In a drone's motor hub, a 698 bearing (8 × 19 × 6 mm) is held from below by a 19 mm bore circlip, and something must sit between the two. The circlip's lugs reach inward to 11.8 mm diameter, over the bearing's seal, while only the outer ring, outside 16.5 mm, may be touched. The hub's bore is 19.02 mm, narrowing to 18.98 mm at the bearing. There are 9.5 mm free below the bearing, and the circlip's groove can be cut where it suits. Thrust lifts the bearing away from this side; a 3 g landing presses the 0.25 kg rotor down with about 7 N. Yearly need: 240.

The circlip cannot lie directly on the bearing, because its lugs would cover the seal. A plain ring solves that: it bears on the outer ring only and holds the lugs 2 mm away.

The bore is 16.5 mm, the limit of the outer ring's shoulder. The outside is 18.9 mm, so it drops through the hub and still has 0.08 mm of play in the narrow part. That leaves a 1.2 mm wall and 67 mm² of face. Seven newtons on it is 0.1 MPa, so strength decides nothing and 6061 aluminium is ample.

It is turned and bored in one chucking, which keeps the two diameters concentric.

CAD program (FreeCAD, mm):

```python
"""Bearing spacer."""

import FreeCAD as App
import Part
from FreeCAD import Vector

BEARING_D = 19
BEARING_Z = (13.5, 29)
SPACER_T = 2
SPACER_D = BEARING_D - 0.1
LIP_D = 16.5  # shoulders touch the outer rings only

CLIP_TOP = BEARING_Z[1] - SPACER_T

base = Vector(0, 0, CLIP_TOP)
outer = Part.makeCylinder(SPACER_D / 2, SPACER_T, base)
inner = Part.makeCylinder(LIP_D / 2, SPACER_T, base)

result = outer.cut(inner)
Part.show(result)
```
